Design the fixed frame of a two-axis test stand; 30 a year, laboratory use, light enough to hoist. It carries a 66 kg tilting head between two sides; motor peak 60 N m.

Datum: floor centre, z up. Tilt axis: along y, z 386. Circles centre on it, seen from outside; holes start at 22.5°.

- Floor: M16 anchors, x ±170, y ±240.
- Bearing cartridges, both sides: 116 pilot from y 170 to flange seat y 200; eight M6 and a 6 mm dowel (45°) on 133.
- Motor, −y side: 190 diameter, y 219 to 264, windings 9 longer each end; clamp at y 267, eight M4 on 201, and at the lowest point of that circle a 6 mm hole for the cable of the tilt lock on the cover.
- Covers: y 270, octagon 240, spigot 218, eight M5 on 240.
- Panels 84 x 148: +x faces, y ±220, z 160; six M4, ±35 by 0/±60.
- Lifting eyes: M12, both x faces, y ±220, z 275.
- Balance studs: +y face, z 150, four M5 on 148.
- Level: 30 diameter, on top.

The unit under test sweeps a 320 mm radius about the axis centre; along y, it and its 320 mm table stay within ±160. Cables run inside.

The two bearing bores must stay in line, so base and uprights are one piece. Solid stock would be far too heavy to buy and mill, and its hollows would have to be cut some 300 mm deep. I choose sand-cast A356, heat treated to T6, then milled and honed.

Walls are 18 mm. The hollows open to the floor, so the cores have support and the sand comes out. Ribs divide the plinth, and tunnels through them pass cables from one upright to the other.

The plinth top is at 67 mm, which leaves 319 mm under the axis, less than the 320 mm sweep. A 175 mm opening solves this: its edge is √(319² + 87.5²) = 331 mm from the axis centre, 11 mm clear.

Each upright is 100 mm thick and 240 mm wide. Its bores step from 116 through 185 and 190.1 to 218 mm, always wider outward, so they are machined and the motor is fitted from outside. An 8 mm radius blends the uprights into the plinth.

The model, in CadQuery:

```python
"""Yoke."""

from math import cos, radians, sin, tan
import cadquery as cq

AXIS_HEIGHT = 386
PITCH = {2: 0.4, 3: 0.5, 4: 0.7, 5: 0.8, 6: 1, 8: 1.25, 12: 1.75}
LEAD = 0.5  # lead-in chamfer
OCTAGON = 22.5  # start of the rings of eight screws
PLATE_X, PLATE_Y, PLATE_T, PLATE_R = 400, 540, 18, 30
ANCHOR_X, ANCHOR_Y, ANCHOR_D = 340, 480, 20
PLINTH_TOP, PLINTH_BOW, OPENING_D = 67, 201, 175
UPRIGHT_W, UPRIGHT_T, UPRIGHT_ROOT_R = 240, 100, 8
OUTER = PLATE_Y / 2  # places along the tilt axis count from its middle
INNER = OUTER - UPRIGHT_T
SHOULDER = UPRIGHT_W / 2 * tan(radians(OCTAGON))
LEVEL_X, LEVEL_D, LEVEL_T = -168, 30, 8
EYE_Z = 275
DIMPLE_R, DIMPLE_D, DIMPLE_T = 100, 7, 1.5  # in the idle upright's inner face
WALL, CORE_R, CORE_EDGE_R = 18, 12, 4  # cast walls, ribs and their corners
EYE_BOSS, EYE_BOSS_Z = 28, 258
TUNNEL_X, TUNNEL_W, TUNNEL_H = 120, 30, 28  # cable way through the ribs
CHAMBER_D, CHAMBER_FLOOR = 185, 200  # motor and encoder chambers
DUCT_W, DUCT_T = 60, 16  # from each chamber down into its upright
DUCT_MID = CHAMBER_FLOOR + DUCT_T / 2
COVER_SEAT_D, COVER_SEAT_T = 218, 3
COVER_SEAT = OUTER - COVER_SEAT_T
WINDOW_W, WINDOW_H, WINDOW_Z = 56, 120, 160  # behind the panels
SPOT_T = 2  # depth of the machined seats of eyes and panels
DOWEL_D, DOWEL_L = 6, 20
CARTRIDGE_D = 116
CARTRIDGE_PCD = 133
TILT_MOTOR_OD, TILT_MOTOR_STACK = 190, 45
STATOR_PLAY = 0.1
TILT_CLAMP_SPIGOT = 3
TILT_CLAMP_PCD = 201
TILT_STATOR = COVER_SEAT - TILT_CLAMP_SPIGOT - TILT_MOTOR_STACK
SENSOR_WAY_D = 6  # for the tilt lock's cable, past the stator
COVER_PCD = 240
WEIGHT_PCD = 148
STUD_D = 5
STUD_SUNK = 12
STOW_Z = 150
PANEL_W = 84
PANEL_H = 148
PANEL_R = 8
PANEL_SCREWS = [(x, y) for x in (-35, 35) for y in (-60, 0, 60)]
EYE_D = 12
EYE_COLLAR_D = 30


def tapped(size, face, spots, depth, through=False):
    return "tap", size, face, spots, depth, through


def drilled(size, face, spots, depth):
    return "drill", size, face, spots, depth, True


def reamed(size, face, spots, depth):
    return "ream", size, face, spots, depth, False


def drilled_depth(kind, size, depth):
    """A blind hole is drilled on past its thread or its reamed length."""
    return depth + (2.5 * PITCH[size] if kind == "tap" else 1)


def drill_size(kind, size):
    return size - (PITCH[size] if kind == "tap" else 0.2)


def drill(body, table):
    """Sinks a table of holes into the body."""
    for kind, size, face, spots, depth, through in table.values():
        steps = [(size, depth + 0.5 * through)]
        if not through:
            steps.append((drill_size(kind, size), drilled_depth(kind, size, depth)))
        for d, length in steps:
            body = body.cut(cq.Workplane(face).pushPoints(spots).circle(d / 2).extrude(-length))
    return body


def polar(r, angle):
    return r * cos(radians(angle)), r * sin(radians(angle))


def ring(pcd, count, start=0):
    return [polar(pcd / 2, start + 360 * k / count) for k in range(count)]


def under(z):
    return cq.Plane((0, 0, z), (1, 0, 0), (0, 0, -1))


def side(way, at=0, z=0):
    """The upright plane that faces along way, its y pointing up."""
    normal = cq.Vector(*way)
    return cq.Plane(normal * at + cq.Vector(0, 0, z), cq.Vector(0, 0, 1).cross(normal), normal)


def near(at):
    return side((0, -1, 0), at, AXIS_HEIGHT)


def far(at):
    return side((0, 1, 0), at, AXIS_HEIGHT)


UPRIGHT_MID = OUTER - UPRIGHT_T / 2
PANEL_SEAT = side((1, 0, 0), UPRIGHT_W / 2 - SPOT_T, WINDOW_Z)
EYE_SEATS = [side((way, 0, 0), UPRIGHT_W / 2 - SPOT_T, EYE_Z) for way in (-1, 1)]
BOTH_UPRIGHTS = [(-UPRIGHT_MID, 0), (UPRIGHT_MID, 0)]
SENSOR_WAY, CARTRIDGE_DOWEL = [(0, -TILT_CLAMP_PCD / 2)], [polar(CARTRIDGE_PCD / 2, 45)]
STOW, WEIGHT_STUDS = side((0, 1, 0), OUTER, STOW_Z), ring(WEIGHT_PCD, 4, OCTAGON)
YOKE_HOLES = {
    "anchors": drilled(ANCHOR_D, under(0), [(x * ANCHOR_X / 2, y * ANCHOR_Y / 2) for x in (-1, 1) for y in (-1, 1)], PLATE_T),
    "drive cartridge": tapped(6, near(CHAMBER_FLOOR), ring(CARTRIDGE_PCD, 8, OCTAGON), 14),
    "idle cartridge": tapped(6, far(CHAMBER_FLOOR), ring(CARTRIDGE_PCD, 8, OCTAGON), 14),
    "drive dowel": reamed(DOWEL_D, near(CHAMBER_FLOOR), CARTRIDGE_DOWEL, DOWEL_L / 2),
    "idle dowel": reamed(DOWEL_D, far(CHAMBER_FLOOR), CARTRIDGE_DOWEL, DOWEL_L / 2),
    "trim set": tapped(STUD_D, STOW, WEIGHT_STUDS, STUD_SUNK + 1),
    "drive cover": tapped(5, near(OUTER), ring(COVER_PCD, 8, OCTAGON), 14),
    "idle cover": tapped(5, far(OUTER), ring(COVER_PCD, 8, OCTAGON), 14),
    "stator clamp": tapped(4, near(COVER_SEAT), ring(TILT_CLAMP_PCD, 8, OCTAGON), 12),
    "sensor cable": drilled(SENSOR_WAY_D, near(COVER_SEAT), SENSOR_WAY, COVER_SEAT - CHAMBER_FLOOR - DUCT_T),
    "front eyes": tapped(EYE_D, EYE_SEATS[0], BOTH_UPRIGHTS, EYE_BOSS - SPOT_T, True),
    "rear eyes": tapped(EYE_D, EYE_SEATS[1], BOTH_UPRIGHTS, EYE_BOSS - SPOT_T, True),
    "panels": tapped(4, PANEL_SEAT, [(x + mid, y) for mid, _ in BOTH_UPRIGHTS for x, y in PANEL_SCREWS], 9),
}


def plinth_plan():
    half = UPRIGHT_W / 2
    return (
        cq.Workplane("XY")
        .moveTo(half, -OUTER)
        .threePointArc((PLINTH_BOW, 0), (half, OUTER))
        .lineTo(-half, OUTER)
        .threePointArc((-PLINTH_BOW, 0), (-half, -OUTER))
        .close()
    )


def yoke_upright():
    half, crown = UPRIGHT_W / 2, AXIS_HEIGHT + UPRIGHT_W / 2
    return (
        cq.Workplane(side((0, -1, 0), INNER))
        .polyline([(half, 0), (half, AXIS_HEIGHT + SHOULDER), (SHOULDER, crown), (-SHOULDER, crown), (-half, AXIS_HEIGHT + SHOULDER), (-half, 0)])
        .close()
        .extrude(UPRIGHT_T)
    )


def yoke_dimple():
    face = far(INNER)
    spot = face.toWorldCoords(polar(DIMPLE_R, 45))
    return cq.Workplane(obj=cq.Solid.makeCone(DIMPLE_D / 2, DIMPLE_D / 2 - DIMPLE_T, DIMPLE_T, spot, face.zDir))


def yoke_roots():
    """The blends between the plinth and the uprights' inner faces."""
    start = INNER - UPRIGHT_ROOT_R
    x, y = polar(UPRIGHT_ROOT_R, -45)
    return (
        cq.Workplane(side((1, 0, 0), -UPRIGHT_W / 2, PLINTH_TOP))
        .moveTo(start, 0)
        .lineTo(INNER, 0)
        .lineTo(INNER, UPRIGHT_ROOT_R)
        .threePointArc((start + x, UPRIGHT_ROOT_R + y), (start, 0))
        .close()
        .extrude(UPRIGHT_W)
        .mirror("XZ", union=True)
    )


def yoke_skin():
    upright = yoke_upright()
    plate = cq.Workplane("XY").box(PLATE_X, PLATE_Y, PLATE_T, centered=(True, True, False)).edges("|Z").fillet(PLATE_R)
    return (
        plinth_plan()
        .extrude(PLINTH_TOP)
        .intersect(cq.Workplane("XY").box(PLATE_X, PLATE_Y, PLINTH_TOP, centered=(True, True, False)))
        .union(plate)
        .union(upright)
        .union(upright.mirror("XZ"))
        .union(yoke_roots())
        .cut(yoke_dimple())
    )


def upright_hollow():
    """It narrows where the eyes screw in, and ends under the chamber's wall."""
    room, boss = UPRIGHT_W / 2 - WALL, UPRIGHT_W / 2 - EYE_BOSS
    depth = UPRIGHT_T - 2 * WALL
    chamber_wall = cq.Workplane(near(INNER + WALL)).circle(TILT_MOTOR_OD / 2 + WALL).extrude(depth)
    return (
        cq.Workplane(side((0, -1, 0), INNER + WALL))
        .polyline([(room, PLATE_T), (room, EYE_BOSS_Z - EYE_BOSS), (boss, EYE_BOSS_Z), (boss, AXIS_HEIGHT), (-boss, AXIS_HEIGHT), (-boss, EYE_BOSS_Z), (-room, EYE_BOSS_Z - EYE_BOSS), (-room, PLATE_T)])
        .close()
        .extrude(depth)
        .cut(chamber_wall)
        .edges("|Y")
        .fillet(CORE_R / 2)
        .faces("|Y")
        .edges()
        .fillet(CORE_EDGE_R)
    )


def yoke_hollow():
    """The rooms under the plinth and in the uprights, open to the floor."""
    room, shaft = UPRIGHT_W / 2 - WALL, upright_hollow()
    ribs = [(0, -INNER - WALL / 2), (0, 0), (0, INNER + WALL / 2)]
    bays = (
        plinth_plan()
        .offset2D(-WALL)
        .extrude(PLINTH_TOP - WALL)
        .cut(cq.Workplane("XY").circle(OPENING_D / 2 + WALL).extrude(PLINTH_TOP))
        .cut(cq.Workplane("XY").pushPoints(ribs).rect(PLATE_X, WALL).extrude(PLINTH_TOP))
        .cut(cq.Workplane("XY").rect(WALL, 2 * INNER).extrude(PLINTH_TOP))
        .edges("|Z")
        .fillet(CORE_R)
        .faces(">Z")
        .edges()
        .fillet(CORE_EDGE_R)
    )
    tunnels = cq.Workplane("XY").pushPoints([(TUNNEL_X, y) for _, y in ribs]).rect(TUNNEL_W, 2 * WALL).extrude(TUNNEL_H)
    ducts = (
        cq.Workplane("XY", origin=(0, 0, AXIS_HEIGHT - TILT_MOTOR_OD / 2 - 2 * WALL))
        .pushPoints([(0, -DUCT_MID), (0, DUCT_MID)])
        .rect(DUCT_W, DUCT_T)
        .extrude(3 * WALL)
        .edges("|Z")
        .fillet(CORE_EDGE_R)
    )
    windows = (
        cq.Workplane(side((1, 0, 0), room - 1, WINDOW_Z))
        .pushPoints(BOTH_UPRIGHTS)
        .rect(WINDOW_W, WINDOW_H)
        .extrude(WALL + 1)
        .edges("|X")
        .fillet(CORE_R / 2)
    )
    return bays.union(shaft).union(shaft.mirror("XZ")).union(tunnels).union(ducts).union(windows)


LEVEL_SEAT_D, EYE_SEAT_D, PANEL_PLAY = LEVEL_D + 0.3, EYE_COLLAR_D + 2, 1


def yoke_chambers():
    """Both stepped chambers, with the lead-ins of their seats."""
    cover, stator, cartridge = COVER_SEAT_D / 2, (TILT_MOTOR_OD + STATOR_PLAY) / 2, CARTRIDGE_D / 2
    return (
        cq.Workplane("XY", origin=(0, 0, AXIS_HEIGHT))
        .polyline([
            (0, INNER),
            (cartridge, INNER),
            (cartridge, CHAMBER_FLOOR - LEAD),
            (cartridge + LEAD, CHAMBER_FLOOR),
            (CHAMBER_D / 2, CHAMBER_FLOOR),
            (CHAMBER_D / 2, TILT_STATOR),
            (stator, TILT_STATOR),
            (stator, COVER_SEAT - LEAD),
            (stator + LEAD, COVER_SEAT),
            (cover, COVER_SEAT),
            (cover, OUTER - LEAD),
            (cover + LEAD, OUTER),
            (0, OUTER),
        ])
        .close()
        .revolve(360, (0, 0, 0), (0, 1, 0))
        .mirror("XZ", union=True)
    )


def panel_seats():
    return (
        cq.Workplane(PANEL_SEAT)
        .pushPoints(BOTH_UPRIGHTS)
        .rect(PANEL_W + 2 * PANEL_PLAY, PANEL_H + 2 * PANEL_PLAY)
        .extrude(SPOT_T)
        .edges("|X")
        .fillet(PANEL_R + PANEL_PLAY)
    )


yoke = (
    yoke_skin()
    .cut(yoke_hollow())
    .cut(cq.Workplane("XY").circle(OPENING_D / 2).extrude(PLINTH_TOP))
    .cut(yoke_chambers())
    .cut(cq.Workplane("XY", origin=(LEVEL_X, 0, PLINTH_TOP)).circle(LEVEL_SEAT_D / 2).extrude(-LEVEL_T))
    .cut(panel_seats())
)
for seat in EYE_SEATS:
    yoke = yoke.cut(cq.Workplane(seat).pushPoints(BOTH_UPRIGHTS).circle(EYE_SEAT_D / 2).extrude(SPOT_T))

result = drill(yoke, YOKE_HOLES)
```
